A pump hanging in a heated bath feeds an outside hose. This part takes the liquid from the pump's pressure chamber up to the port at the rear.

Coordinates in mm from the pump shaft's axis (x right, y forward, seen from the rear); heights from the top of the mounting plate.

- Port coupling: 12.8 bore, 6 deep, opening forward; mouth at x 41, y −123, height 13.7.
- The part goes down through a 14 hole in the mounting plate at (9.4, −35.45) and is welded there. Three pump plates have 13.3 holes at (9, −35). The part must open just below the lowest, whose underside is at −131.
- An air duct fills the middle above the mounting plate: half width 28.5 at y −110, 19.5 at y −65. The ceiling is at 20.5.
- A prop of 1.5 stainless sheet, 12.7 wide, stands on the mounting plate under the part at x 41, y −105.5 to −104. It is welded to both.
- 10 L/min, up to 0.24 bar.
- Tightening a fitting in the port can put 30 Nm on the part.
- Water, glycol or silicone oil, −20 to 200 °C.
- Yearly need: 1,500.

The fitting's torque decides the wall, not the pressure. On 12.7 × 1.5 mm tube, 30 Nm gives 30,000 × 6.35 / 1,685 mm⁴ = 113 MPa in shear. Stainless 304 yields in shear at about 118 MPa, so it just holds. A 1 mm wall would see 150 MPa and twist.

That holds from the port to the prop. Past the bends the torque bends the tube: all 30 Nm would put 30,000 × 6.35 / 842 mm⁴ = 226 MPa on the leg at the mounting plate, above the 205 MPa at which 304 yields. So the prop is needed. Its foot, 1.5 × 12.7² / 6 = 40 mm³, takes 8 Nm before it yields, which leaves 22 Nm or 166 MPa for the leg.

The 9.7 mm bore passes 10 L/min at 2.3 m/s.

From the port the tube runs straight forward, turns 39° inward, then 90° down. Going forward first takes it round the air duct with about 4 mm to spare; a direct line would run into the duct.

Both bends have a 19 mm radius, 1.5 times the diameter, with about 26 mm of straight between them for the bender's clamp. The long leg is straight where it passes the pump plates, so they can slide up over it. It ends 1 mm below the last plate, inside the pressure chamber.

The tube is passivated after welding.

The part in CadQuery (millimetres):

```python
"""Outlet tube.

The origin is the centre of its rear end, in the port coupling: x 41, y -129, height 13.7 in the brief.
The constants count from the cabinet's centre and the bench; there the pump shaft is at y -49
and the mounting plate's top at 420.8.
"""

import math

import cadquery as cq

DECK_Z = 418
HEAD_GASKET_SET = 1.3
PLATE_Z = DECK_Z + HEAD_GASKET_SET
PORT_X, PORT_Y, PORT_Z = 41, -199, 434.5
SOCKET_L = 27
SOCKET_SEAT = 6
PIPE_D, PIPE_WALL, PIPE_R = 12.7, 1.5, 19  # bears 30 Nm on a fitting
CASING_Y = -56
CONDUIT_X = 9
CONDUIT_OFF = -28
CONDUIT_Y = CASING_Y + CONDUIT_OFF
CASING_T = 1.5
BAND_H = 14
POST_L = 97
TIER = BAND_H + CASING_T
TIER_Z = [PLATE_Z - POST_L - CASING_T - k * TIER for k in range(4)]  # the casing plates, from the top
OUTLET_TUBE = ([(PORT_X, PORT_Y + SOCKET_L - SOCKET_SEAT, PORT_Z), (PORT_X, CONDUIT_Y - 40, PORT_Z),
                (CONDUIT_X, CONDUIT_Y, PORT_Z), (CONDUIT_X, CONDUIT_Y, TIER_Z[2] - 1)],
               PIPE_R, PIPE_D, PIPE_WALL)


def tube(path, radius, d, wall):
    """A bent tube that starts at the origin."""
    points = [cq.Vector(*p) - cq.Vector(*path[0]) for p in path]
    edges = []
    start = points[0]
    for before, corner, after in zip(points, points[1:], points[2:]):
        back = (before - corner).normalized()
        ahead = (after - corner).normalized()
        setback = radius / math.tan(back.getAngle(ahead) / 2)
        bend_start = corner + back * setback
        bend_end = corner + ahead * setback
        edges.append(cq.Edge.makeLine(start, bend_start))
        edges.append(cq.Edge.makeTangentArc(bend_start, back * -1, bend_end))
        start = bend_end
    edges.append(cq.Edge.makeLine(start, points[-1]))
    centre = cq.Wire.assembleEdges(edges)

    return (
        cq.Workplane(cq.Plane(origin=(0, 0, 0), normal=(points[1] - points[0]).toTuple()))
        .circle(d / 2)
        .circle(d / 2 - wall)
        .sweep(centre)
    )


result = tube(*OUTLET_TUBE)
```
